This housing guides a centrifuge's lid latch under the deck and carries two mains switches. Origin: barb axis, on the catch's sliding surface; x along the catch, z up.

- Deck: underside z = 6; screw bosses end at z = 0, at (-9, -10), (14, -9), (14, 9).
- Barb and ejector: 10 mm, vertical. A release sleeve, 11.8 mm, descends to z = 0.3.
- Ejector: seat travels from z = -17.3 to -8.3, stopped both ways here. Below it: a spring, 7 mm inside, pushing 8.5 N, 15 mm long with the seat at -16.3; and a 4 mm tail, headed 25 mm down.
- Catch: 5 mm wide, ending at x = 39.5, then a 10 mm spring. A tab below, x = 10.7 to 13.5, must stop it after 3 mm back and 1.2 mm forward.
- Lid switch ears: (0, ±12, -48.3). Lock ears: x = 23 and 47, z = -9; 3 mm bolt at x = 35.
- Spills drain into a 6 mm bore hose; switches stay dry.
- 1,500 yearly.

Guides, stops, drain and switch posts must keep their places to one another, so they are one moulding. It is flame-retardant ABS because it carries mains switches. Everything draws vertically, and the deep walls have 0.5 to 1 degree of draft.

The catch's channel is open at the top, 5.7 mm wide, and the deck closes it. Round the barb it widens to a 15 mm cup, which gives the release sleeve room. Below, a 10.6 mm well centres the barb with 0.3 mm a side.

Inside the well a standpipe rises 14 mm round the ejector's tail. It keeps liquid off the lid switch, stops the ejector at z = -17.3 and fits inside the spring. The well's floor ends at z = -33.3, where the tail's head stops the upward stroke.

The sump beside the well is 7 mm long: the 2.8 mm tab plus 3 and 1.2 mm of travel. Liquid leaves it through a 3.8 mm drain and a 6.5 mm spigot, which stretches the hose by 8%.

The part in CadQuery (millimetres):

```python
"""Latch housing."""

import math

import cadquery as cq

DRAFT, RIB_DRAFT = 1, 0.5
M3_CLEAR = 3.4
SMALL_PILOT = 1.75
POST_D = 5.8
CASE_Z = 20
CASE_H = 191
DECK_T = 2.5
DECK_Z = CASE_Z + CASE_H + DECK_T
LID_TOP = 224.5
BARB_D = 10
BARB_AT = 19.8
BARB_H = 4
LATCH_H, LATCH_T, LATCH_WALL, LATCH_PLAY, LATCH_BOSSES = 6, 3, 2, 0.3, [(-9, -10), (14, -9), (14, 9)]
LATCH_Z = DECK_Z - DECK_T - LATCH_H
CATCH_L = 39.5
CATCH_T = 5
CATCH_SPRING = dict(wire=0.4, outer=5, active_coils=8, free_length=15, fitted_length=10)
CHANNEL_W, CHANNEL_L, CUP_D = CATCH_T + 0.7, CATCH_L + CATCH_SPRING["fitted_length"], 15
EJECTOR_H = 13
SEAT_DEEP = 1
EJECTOR_PAST = 1
TAIL_D = 4
TAIL_L = 25
TAIL_HEAD = 3
EJECTOR_SPRING = dict(wire=0.7, outer=8.4, active_coils=10, free_length=33.5, fitted_length=15)
EJECTOR_Z = LID_TOP - BARB_AT - BARB_H - EJECTOR_H + SEAT_DEEP - LATCH_Z
WELL_DEEP = EJECTOR_SPRING["fitted_length"] - EJECTOR_Z
STANDPIPE_D = 6.7
SUMP_X = 13
SUMP_L = 7
DRAIN_D = 3.8
SPIGOT_D = 6.5
SPIGOT_L = 10
SWITCH_OUT = 4
SWITCH_Z = EJECTOR_Z - TAIL_L - TAIL_HEAD - SWITCH_OUT
BOLT_X = 35
BOLT_D = 3
LOCK_Z = -9
EAR_PITCH = 24


def level(z):
    return cq.Workplane("XY", origin=(0, 0, z))


def keyhole(d, width, length, wall=0):
    r, w, end = d / 2 + wall, width / 2 + wall, length + wall
    x = math.sqrt(r**2 - w**2)
    return (
        cq.Workplane("XY")
        .moveTo(x, -w)
        .lineTo(end, -w)
        .lineTo(end, w)
        .lineTo(x, w)
        .threePointArc((-r, 0), (x, -w))
        .close()
    )


def keyhole_down(top, depth, d, width, length, wall=0):
    """A keyhole that narrows downwards, with sharp corners where the slot meets the round."""
    end = length + wall
    slot = level(top).center(end / 2, 0).rect(end, width + 2 * wall).extrude(-depth, taper=RIB_DRAFT)
    return level(top).circle(d / 2 + wall).extrude(-depth, taper=RIB_DRAFT).union(slot)


def housing_room():
    """The wet side: the catch's channel, and under it the well that centres the barb, with a trench to the sump."""
    bore = BARB_D + 2 * LATCH_PLAY
    channel = keyhole_down(LATCH_H, LATCH_H, CUP_D, CHANNEL_W, CHANNEL_L)
    well = keyhole_down(0, WELL_DEEP, bore, 3, SUMP_X)
    sump = (
        level(0)
        .center(SUMP_X, 0)
        .rect(SUMP_L, CHANNEL_W - LATCH_PLAY)
        .extrude(-WELL_DEEP, taper=RIB_DRAFT)
    )
    lead_in = cq.Workplane(obj=cq.Solid.makeCone(BARB_D / 2, BARB_D / 2 + 1.5, 1.5, pnt=cq.Vector(0, 0, -1.5)))
    # standpipe that keeps liquid off the switch and stops the ejector
    standpipe = (
        level(-WELL_DEEP)
        .circle(STANDPIPE_D / 2)
        .extrude(WELL_DEEP + EJECTOR_Z - EJECTOR_PAST, taper=RIB_DRAFT)
    )
    return channel.union(well).union(sump).union(lead_in).cut(standpipe)


SWITCH_EARS = [(0, side * EAR_PITCH / 2) for side in (1, -1)]
LOCK_EARS = [(BOLT_X + side * EAR_PITCH / 2, 0) for side in (1, -1)]

bottom = -WELL_DEEP - LATCH_WALL
housing = (
    cq.Workplane("XY")
    .polyline([LATCH_BOSSES[0], SWITCH_EARS[1], *LATCH_BOSSES[1:], SWITCH_EARS[0], (-6, 3)])
    .close()
    .offset2D(4)
    .extrude(-LATCH_T)
    .union(keyhole(CUP_D, CHANNEL_W, CHANNEL_L, LATCH_WALL).extrude(-LATCH_T))
    .union(keyhole(CUP_D, CHANNEL_W, CHANNEL_L, LATCH_WALL).extrude(LATCH_H, taper=DRAFT))
    .union(
        keyhole_down(
            0, -bottom, BARB_D + 2 * LATCH_PLAY, CHANNEL_W - LATCH_PLAY, SUMP_X + SUMP_L / 2, LATCH_WALL
        )
    )
    .union(level(bottom).center(SUMP_X, 0).circle(SPIGOT_D / 2).extrude(-SPIGOT_L, taper=DRAFT))
)

# Posts for the lid switch, and for the lock and its bolt
for ears, more, end in ((SWITCH_EARS, [], SWITCH_Z), (LOCK_EARS, [(BOLT_X, 0)], LOCK_Z)):
    posts = level(0).pushPoints(ears + more).circle(POST_D / 2).extrude(end, taper=DRAFT)
    pilots = level(end).pushPoints(ears).circle(SMALL_PILOT / 2).extrude(5.5, taper=RIB_DRAFT)
    housing = housing.union(posts).cut(pilots)

housing = housing.cut(housing_room())

# Guides for the ejector's tail and the lock's bolt, and the drain
for x, d, top in (
    (0, TAIL_D + 0.3, EJECTOR_Z - EJECTOR_PAST),
    (BOLT_X, BOLT_D + 0.25, 0),
    (SUMP_X, DRAIN_D, -WELL_DEEP),
):
    guide = level(top).center(x, 0).circle(d / 2).extrude(bottom - SPIGOT_L - top, taper=-RIB_DRAFT)
    housing = housing.cut(guide)

housing = housing.cut(level(0).pushPoints(LATCH_BOSSES).circle(M3_CLEAR / 2).extrude(-LATCH_T))

result = housing
```
